On a high-vacuum pump, this flange joins the removable backing pipe to the top of the foreline; 200 are needed a year. The fixed flange below it is 108 mm outside, with four 16 mm holes on a 79.4 mm circle for M12 bolts with 24 mm washers, and holds a 41 x 3.53 mm O-ring in an open recess 50.6 mm across and 2.7 mm deep. A 28 x 1.5 mm stainless pipe rises from the flange on its axis and turns sideways with its centreline 64 mm above the joint, the bolts go in from above, and the joint holds about 0.1 mbar against the atmosphere with traces of silicone oil inside.

The flange must copy the fixed one's bolt pattern, close its O-ring recess and carry the pipe without a leak. I turn it from a 304L blank, which welds to the stainless pipe, and drill the holes.

- **Seal face:** flat and without a groove, because the recess is in the other flange. The faces meet metal to metal and squeeze the ring to 2.7 mm, or 24%.
- **Pipe socket:** 28.4 mm wide and 8 mm deep in the 14 mm thickness, so the pipe has 0.2 mm play all round and stands on a 6 mm shoulder. The 25 mm bore below runs on flush from the pipe.
- **Bolt access:** with the pipe turned midway between two holes, each hole lies 28 mm from its centreline. The washers then clear the 28 mm pipe by 2 mm, and the bolts drop straight in.

Vacuum itself presses the joint shut. Over the ring's middle circle, 44.5 mm across, that is 0.1 MPa x 1,557 mm² = 156 N.

The model, in build123d:

```python
"""Backing flange."""

from build123d import *

PLAY = 0.2
FORE_ASA = (108, 79.4, 4, 16, 41)  # 1 inch ASA
FORE_T = 14
SOCKET = 8
BACK_D = 28
WALL = 1.5


def rod(d, z0, z1, mode=Mode.ADD):
    with Locations((0, 0, (z0 + z1) / 2)):
        Cylinder(d / 2, abs(z1 - z0), mode=mode)


def bore(d, z0, z1):
    rod(d, z0, z1, Mode.SUBTRACT)


def rims(builder, d):
    return builder.edges().filter_by(GeomType.CIRCLE).filter_by(lambda e: abs(e.radius - d / 2) < 1e-4).sort_by(Axis.Z)


def bolt_places(asa):
    return list(PolarLocations(asa[1] / 2, asa[2], 180 / asa[2]).local_locations)


asa = FORE_ASA
thick = FORE_T
pipe = BACK_D
wall = WALL
recess = None
play = PLAY

with BuildPart() as part:
    rod(asa[0], 0, thick)
    chamfer(rims(part, asa[0]), 1)
    if recess:
        bore(recess[0], 0, recess[1])
    bore(pipe - 2 * wall, 0, thick)
    bore(pipe + 2 * play, thick - SOCKET, thick)
    with Locations(bolt_places(asa)):
        Hole(asa[3] / 2)

result = part.part
```
